The guard doors need a window so that people can watch the robot. Take the middle of the door's opening as datum. The opening is 720 mm wide and 769 mm high, with its corners cut by 90 mm, in 2 mm stainless sheet.

Six M6 studs point inward from the sheet: four at 380 mm to the sides and 294.5 mm up and down, and two on the centre line at 404.5 mm up and down. Their nuts have 20 mm flanges. On one side the lock's plate begins 420 mm from the datum.

The robot can throw a 0.6 kg twin tray at 3 m/s. The door is hosed daily, and the room may change by 40 K between washing and chilling. Count on 50 a year.

A thrown tray brings 0.5 x 0.6 x 3² = 2.7 J. I choose 6 mm polycarbonate, which gives under a blow where acrylic or glass can crack. At 50 a year it is routed from flat sheet.

The pane follows the opening's eight sides and overlaps the straight ones by 40 mm, which makes it 800 x 849 mm. That carries it past the studs and still leaves 20 mm to the lock's plate. The corners are rounded to 20 mm.

The holes are 12 mm for M6 studs. Polycarbonate grows about 0.05 mm per metre and kelvin more than steel. Over the 809 mm between the outer studs and 40 K that is 1.6 mm, and each hole gives 3 mm either way. The nuts' 20 mm flanges still cover them.

CAD program (FreeCAD, mm):

```python
"""Door pane."""

import FreeCAD as App
import Part
from FreeCAD import Vector

PANE_T = 6
WINDOW_HALF, WINDOW_Z, WINDOW_CORNER, WINDOW_LAP = 360, (1126, 1895), 90, 40
UP = Vector(0, 0, 1)
SIDES = (-1, 1)


def corners(u, v):
    return [(-u, -v), (u, -v), (u, v), (-u, v)]


PANE_HOLE = 12
WINDOW_RISE = (WINDOW_Z[1] - WINDOW_Z[0]) / 2
DOOR_STUDS = corners(WINDOW_HALF + WINDOW_LAP / 2, WINDOW_RISE - WINDOW_CORNER) + [
    (0, side * (WINDOW_RISE + WINDOW_LAP / 2)) for side in SIDES
]


def octagon(half, rise, cut):
    quarter = [(half, rise - cut), (half - cut, rise)]
    upper = quarter + [(-u, v) for u, v in quarter[::-1]]
    return [Vector(side * u, side * v, 0) for side in (1, -1) for u, v in upper]


points = octagon(WINDOW_HALF + WINDOW_LAP, WINDOW_RISE + WINDOW_LAP, WINDOW_CORNER)
pane = Part.Face(Part.makePolygon(points + points[:1])).extrude(UP * PANE_T)
upright = [e for e in pane.Edges if e.BoundBox.ZLength > PANE_T / 2]
pane = pane.makeFillet(20, upright)

holes = [Part.makeCylinder(PANE_HOLE / 2, PANE_T + 2, Vector(x, y, -1)) for x, y in DOOR_STUDS]
pane = pane.cut(holes)

result = pane
Part.show(result)
```
